Wanted: the driven shaft of a belt-driven linear axis, which turns a gearbox's torque into belt pull.

Heights are from the belt's middle, positive toward the gearbox.
- Belt: HTD 5M, 50 mm wide, 160 mm of travel a turn, wrapped by 159°.
- Two 6009 bearings (45 bore, 16 wide) centred at -36 and +54. Both must slide on from the ends.
- A loose flange ring, 44.97 mm bore, is shrunk on at each side of the belt.
- The gearbox's expanding hub, 22 mm, enters from above; its mounting face is at +71, and the shaft must stay below that.
- Below, there is room to -47.

Torque is 33 N·m and belt pull up to 3.6 kN, at 1,500 rpm with constant reversing. Indoors, 10 to 50 °C. Yearly need: 400.

160 mm a turn at 5 mm pitch makes 32 teeth. The toothed part is 49.8 mm across and its groove roots 45.5 mm. The roots stay outside the 45 mm journals, so teeth and journals can be one piece, with no key or joint to work loose under reversing.

It is turned from 303 stainless, which cuts freely and needs no plating on ground journals or in the 22 mm bore. The grooves are form milled at an index, and both journals are ground in one holding.

The teeth are 52 mm long, 1 mm more than the belt at each side. The shaft is 111.5 mm long and ends 4.5 mm below the gearbox's face.

Stress is low. The belt bends it with 3.6 kN × 36 × 54 ÷ 90 = 78 N·m, about 9 MPa in the journal's section, and the torque adds 2 MPa of shear. Chamfers of 1 mm lead the bearings on.

The model, in build123d:

```python
"""Pulley shaft. Z points toward the gearbox; the belt's middle is at z = 47."""

import math
from build123d import *

LEAD_IN = 0.5
BOOM_H = 94.0
BELT_Z = BOOM_H / 2
BELT_PITCH, TEETH = 5.0, 32  # HTD 5M, 160 mm a turn
CORD_DEPTH = 0.57
PITCH_R = BELT_PITCH * TEETH / (2 * math.pi)
DRUM_W = 52.0
DRUM_Z = BELT_Z - DRUM_W / 2
MAIN_BEARING = (45.0, 75.0, 16.0, 54.5)  # 6009-2RS: bore, outside, width, inner ring
SHAFT_Z, PRESS = 2.0, 0.01
SHAFT_BORE, SHAFT_TOP, SHAFT_CHAMFER = 22.0, 113.5, 1.0  # 22 H7 takes the coupling's expanding hub
GAP_R, GAP_DEPTH, GAP_FLANK, GAP_TIP_R = 1.56, 2.16, 7.0, 0.48  # HTD 5M groove: round root, flanks in degrees, rounded tips
JOURNAL_D = MAIN_BEARING[0] + PRESS  # 45 k5
PULLEY_D = 2 * (PITCH_R - CORD_DEPTH)


def pulley_section():
    """The HTD 5M tooth form; one groove lies on the X axis."""
    flank, centre = math.radians(GAP_FLANK), PULLEY_D / 2 - GAP_DEPTH + GAP_R
    x, y = centre - GAP_R * math.sin(flank), GAP_R * math.cos(flank)
    mouth = (x + GAP_DEPTH * math.cos(flank), y + GAP_DEPTH * math.sin(flank))
    with BuildSketch(mode=Mode.PRIVATE) as gap:
        with BuildLine():
            ThreePointArc((x, y), (centre - GAP_R, 0), (x, -y))
            Polyline((x, -y), (mouth[0], -mouth[1]), mouth, (x, y))
        make_face()
    with BuildSketch(mode=Mode.PRIVATE) as section:
        Circle(PULLEY_D / 2)
        with PolarLocations(0, TEETH):
            add(gap.sketch, mode=Mode.SUBTRACT)
        fillet([v for v in section.vertices() if math.hypot(v.X, v.Y) > PULLEY_D / 2 - 0.01], GAP_TIP_R)
    return section.sketch


bore, journal, c = SHAFT_BORE / 2, JOURNAL_D / 2, SHAFT_CHAMFER
with BuildPart() as piece:
    with BuildSketch(Plane.XY.offset(DRUM_Z)):
        add(pulley_section())
        Circle(bore, mode=Mode.SUBTRACT)
    extrude(amount=DRUM_W)
    with BuildSketch(Plane.XZ):
        Polygon((bore + LEAD_IN, SHAFT_Z), (journal - c, SHAFT_Z), (journal, SHAFT_Z + c), (journal, SHAFT_TOP - c), (journal - c, SHAFT_TOP),
                (bore + LEAD_IN, SHAFT_TOP), (bore, SHAFT_TOP - LEAD_IN), (bore, SHAFT_Z + LEAD_IN), align=None)
    revolve(axis=Axis.Z)

result = piece.part
```
